Between a cabinet latch's zinc housing and a painted sheet-metal door, this seal keeps out most of the rain and protects the paint. The housing's back is 152 x 39.6 mm with a flat rim 3 mm wide, broken by an 8 mm drain notch in the middle of its foot; inside the rim stand locating lands 33.8 mm wide overall, which meet the door when the gap under the rim is down to 1.2 mm. The latch is pushed onto the door from outside by hand, so the seal must already be fixed to it; 50,000 a year, in sun and frost.

A flat frame is enough here, because the lands set the gap. I cut it with a steel-rule die from self-adhesive EPDM sheet, which stands sun and frost and stays on the housing during fitting.

The sheet is 1.5 mm thick, so the 1.2 mm gap squeezes it by 20%. At 40 Shore A it is soft enough to follow the door's paint.

The strip is 2.4 mm wide all round, which keeps it easy to cut and evenly squeezed. It starts 0.4 mm in from the housing's edge, so it is hidden and lies wholly on the 3 mm rim. Its inside is 34 mm wide, 0.1 mm clear of the lands on each side, and they locate it as it is stuck on.

At the foot it is open for 8 mm, in line with the drain, so water can leave.

CAD program (FreeCAD, mm):

```python
"""Housing gasket."""

import FreeCAD as App
import Part
from FreeCAD import Vector

LENGTH, WIDTH, TOP = 152, 39.6, 34.5
BOTTOM = TOP - LENGTH
BASE = 1.5
RIM_W, GASKET_W, GASKET_IN = 3, 2.4, 0.4  # the gasket lies wholly on the back's rim
DRAIN_W = 8


def block(width, y0, y1, radius):
    """A round-cornered block of that size, as thick as the gasket."""
    box = Part.makeBox(width, y1 - y0, BASE, Vector(-width / 2, y0, 0))
    upright = [e for e in box.Edges if abs(e.tangentAt(e.FirstParameter).z) > 0.9]
    return box.makeFillet(radius, upright)


inset = GASKET_IN
gasket = block(WIDTH - 2 * inset, BOTTOM + inset, TOP - inset, 2.7 + GASKET_W)

inset = GASKET_IN + GASKET_W
gasket = gasket.cut(block(WIDTH - 2 * inset, BOTTOM + inset, TOP - inset, 2.7))

gasket = gasket.cut(block(DRAIN_W, BOTTOM - 1, BOTTOM + RIM_W + 1, 0.5))  # open at the drain

result = gasket
Part.show(result)
```
